A belt slide's carriage is sometimes homed by driving it slowly against its end stops. Please design the stop for the right-hand corner.

It goes on an upright aluminium face with a hole 4 mm wide and 6 mm deep. From the hole's centre the face ends 4 mm outward and 3.5 mm upward. Toward the middle, keep within 5.6 mm, because a belt anchor passes there. Below lies the rail: its top is 3 mm down as far as 0.5 mm outward, then slopes to 3.5 mm down at 2 mm outward, where it drops away. A 6 mm shaft is centred 1 mm outward and 7 mm down.

The carriage arrives with a flat wall that covers everything above 2 mm below the hole's centre. The stop may stand out up to 11 mm. A stalled motor pushes with 168 N, shared by two stops. Indoors, some oil. 1,600 a year.

The stop has to take 84 N without marking the carriage, and should go in without a screw. TPU at about 90 Shore A does that, and injection moulding gives body and peg in one piece.

The body is 8 mm long and 9.4 mm wide, which uses the face from 5.4 mm inward to its outer edge. Its underside follows the rail's top with a gap of 0.3 mm and reaches down outside the lip. The section shrinks to 96% over the first 7 mm for draft, and to 87% at the very end for a rounded edge. But it shrinks toward the peg, and that alone would bring the inner face of the part outside the lip from 2.3 mm outward of the peg's centre at the back to 2.0 mm at the front. That would be an undercut of 0.3 mm in the mould, and would leave no gap to the lip at the front. So this face leans outward instead, from 2.3 mm at the back to 2.45 mm at the front. That is about 1° of draft, and the gap to the lip grows from 0.3 to 0.45 mm. The carriage then meets about 40 mm², so the pressure is 84 / 40 = 2.1 MPa. That suits a steady push and a slow knock, but not a crash at speed.

The peg is 4 mm thick and 5 mm long. Six ribs bring it to 4.5 mm, and they crush in the 4 mm hole and hold it. The shaped underside keeps the bumper from turning.

CAD program (CadQuery, mm):

```python
"""Right bumper. Its back lies on z = 0, the peg below."""

import cadquery as cq

LEAD_IN = 0.3
RAIL_W = 40
RAIL_H = 38.5
NECK_W = 33
GUIDE_Z = 34.5
LIP_Y, LIP_TIP = 18, 3.5  # where the seat's lips end, and their height above the shaft's centre there
BLOCK_H = 45
BOLT_Y = 16
BUMPER_L, BUMPER_Y, BUMPER_R, BUMPER_EDGE = 8, 10.6, 3, 0.8
BUMPER_TAPER = ((0, 1), (BUMPER_L - 1, 0.96), (BUMPER_L - 0.3, 0.93), (BUMPER_L, 0.87))  # the section's scale along it: draft, then a rounded edge
BUMPER_GAP, BUMPER_FOOT = 0.3, 37
BUMPER_LEAN = 0.15  # how far the face beside the lip leans outward along the bumper: the taper alone would undercut it
PEG_D, PEG_L, PEG_DRAFT = 4, 5, 0.05
PEG_RIBS, PEG_RIB_R, PEG_OVER_RIBS = 6, 0.6, 4.5  # crush ribs
PEG_Z = 41.5
SHAFT_EDGE = 0.5


def bumper_section(z, f):
    """It saddles the rail's lip; x runs outward and y up, from the peg's centre. The corners are given from the rail's middle and underside.
    z and f are a step of the taper."""
    under = RAIL_H + BUMPER_GAP
    beside = BOLT_Y + (LIP_Y + BUMPER_GAP - BOLT_Y + BUMPER_LEAN * z / BUMPER_L) / f  # the face beside the lip, right once scaled
    corners = [(BUMPER_Y, under), (NECK_W / 2 + BUMPER_GAP, under), (beside, GUIDE_Z + LIP_TIP + BUMPER_GAP),
               (beside, BUMPER_FOOT + BUMPER_GAP), (RAIL_W / 2, BUMPER_FOOT - BUMPER_GAP), (RAIL_W / 2, BLOCK_H), (BUMPER_Y, BLOCK_H)]
    points = [(f * (y - BOLT_Y), f * (h - PEG_Z)) for y, h in corners]
    return (
        cq.Sketch()
        .polygon(points + points[:1])
        .vertices(">X and >Y")
        .fillet(f * BUMPER_R)
        .reset()
        .vertices("<X")
        .fillet(f * BUMPER_EDGE)
        .reset()
    )


def cone_below(r_bottom, r_top, length, edge):
    """A cone from z = 0 down, its lower edge chamfered."""
    cone = cq.Solid.makeCone(r_bottom, r_top, length, cq.Vector(0, 0, -length))
    return cq.Workplane(obj=cone).faces("<Z").edges().chamfer(edge)


sections = [bumper_section(z, f).moved(cq.Location(cq.Vector(0, 0, z))) for z, f in BUMPER_TAPER]
rib = cone_below(PEG_RIB_R - PEG_DRAFT, PEG_RIB_R, PEG_L - SHAFT_EDGE - LEAD_IN, LEAD_IN)
ribs = (
    cq.Workplane("XY")
    .polarArray(PEG_OVER_RIBS / 2 - PEG_RIB_R, 0, 360, PEG_RIBS)
    .eachpoint(lambda loc: rib.val().moved(loc))
)
peg = cone_below(PEG_D / 2 - PEG_DRAFT, PEG_D / 2, PEG_L, SHAFT_EDGE)
bumper = cq.Workplane("XY").placeSketch(*sections).loft(ruled=True).union(peg).union(ribs)

result = bumper
```
